Behind a round-ended opening, 100 x 46 mm, in the rear wall of a serving robot lie two rocker switches and a charging socket. Staff open this cover daily with one finger, and it must keep splashes out and stay on the robot. Datum is the outer face of the 2 mm steel panel that holds the switches, at the opening's centre. The wall's outer face lies 10 to 14 mm further out and curves gently across. The panel has two 5.2 mm holes, 39 mm to each side. The switches fill the space from 11 to 33 mm on each side and stand 5 mm high. A charging dock comes as close as 18 mm to the panel. We need 3,000 a year.

Opening it every day without a hinge calls for a soft flap, so flap, rim and fixings are one piece of EPDM, pressed in a mould that parts along the curved flap.

The flap is 2.5 mm thick and follows the wall's curve, 1 to 3 mm clear of it. At 106 x 52 mm it overlaps the opening by 3 mm all round. Its face ends 17.7 mm from the panel, inside the dock's 18 mm. A tab below gives the finger a hold.

A rim 2 mm thick reaches in through the opening to the panel, with 0.5 mm of play, and closes the space round the switches.

Two posts of 8 mm stand at the panel's holes and leave 2 mm to the switches. Each ends in a peg whose neck fits the 2 mm sheet. Its bead is 6.2 mm across, so it snaps through the 5.2 mm hole and holds the cover shut.

The tab hangs midway between the two pegs, 39 mm to each side, so a pull on it loads both alike and draws both out. With two like pegs the cover would come off in the hand. So the right one, seen from outside, runs on behind the panel as a tail 3.6 mm thick with a head 8 mm across. The head's flat shoulder catches 1.4 mm all round the 5.2 mm hole, where a bead catches 0.5 mm.

The shoulder lies 30 mm from the datum. Less the 2 mm sheet, that lets the cover come 28 mm out, twice the 14 mm at most that its rim needs to leave the wall. It then hangs by one end, below the switches. There it is in the dock's way, so it must be shut before the robot docks.

At fitting, the head is wetted with soapy water and drawn through the hole once, by its tip, from behind the panel. The tip ends 40 mm behind the datum, and the cables must leave that room free. In the mould, two jaws beyond the rim close round the tail and open sideways to free its head.

The model, in CadQuery:

```python
"""Port cover, in the robot's coordinates: the brief's datum lies at (0, 214.6, 168), +y points out of the wall and +z up."""

import cadquery as cq

WALL = 2.5
BASE_B = 228
PORT_Z, PORT = 168, (100, 46)  # opening for the switches and the charging socket
PORT_PEG_X = 39
PORT_PEG_HOLE = 5.2
PORT_TAIL = (8, 30, 40)  # keeps the open cover on the robot: diameter of its head, then shoulder and tip behind the panel's outer face
PAD_DEPTH = 5.4
SPACER = 8
SHEET = 2
PANEL_Y = BASE_B - PAD_DEPTH - SPACER
SIDES = (1, -1)
REAR = (0, 1, 0)


def port_curve(depth):
    """The port cover follows the rear wall; this is all inside its face, less depth."""
    return cq.Workplane("XY", origin=(0, 232.3 - 450, 100)).circle(450 - depth).extrude(140)


def make_port_cover():
    """A rubber flap with a pull tab; two beaded pegs snap through the port panel, and one has a captive tail."""
    wall = cq.Plane((0, PANEL_Y, PORT_Z), (-1, 0, 0), REAR)
    tab = (
        cq.Workplane(wall)
        .center(0, -PORT[1] / 2 - 3)
        .rect(24, 12)
        .extrude(25)
        .edges("|Y")
        .fillet(4)
    )
    flap = (
        cq.Workplane(wall)
        .slot2D(PORT[0] + 6, PORT[1] + 6)
        .extrude(25)
        .union(tab)
        .cut(port_curve(WALL))
    )
    rim = (
        cq.Workplane(wall)
        .slot2D(PORT[0] - 1, PORT[1] - 1)
        .slot2D(PORT[0] - 5, PORT[1] - 5)
        .extrude(25)
    )
    posts = (
        cq.Workplane(wall)
        .pushPoints([(PORT_PEG_X, 0), (-PORT_PEG_X, 0)])
        .circle(4)
        .extrude(25)
    )
    part = flap.union(rim).union(posts).intersect(port_curve(0))

    r, neck = PORT_PEG_HOLE / 2, SHEET + 0.05
    head, shoulder, tip = PORT_TAIL
    peg = [(0, 0), (r - 0.03, 0), (r - 0.03, -neck), (r + 0.5, -neck - 0.3), (r + 0.5, -neck - 1), (r - 0.8, -neck - 3.5)]
    tail = [(r - 0.8, -shoulder), (head / 2, -shoulder), (head / 2, -shoulder - 1), (r - 0.8, -shoulder - 6), (r - 0.8, -tip)]
    for side, points in zip(SIDES, (peg + tail, peg)):
        part = part.union(
            cq.Workplane("XY", origin=(-side * PORT_PEG_X, PANEL_Y, PORT_Z))
            .polyline([*points, (0, points[-1][1])])
            .close()
            .revolve(360, (0, 0, 0), (0, 1, 0))
        )
    return part


result = make_port_cover()
```
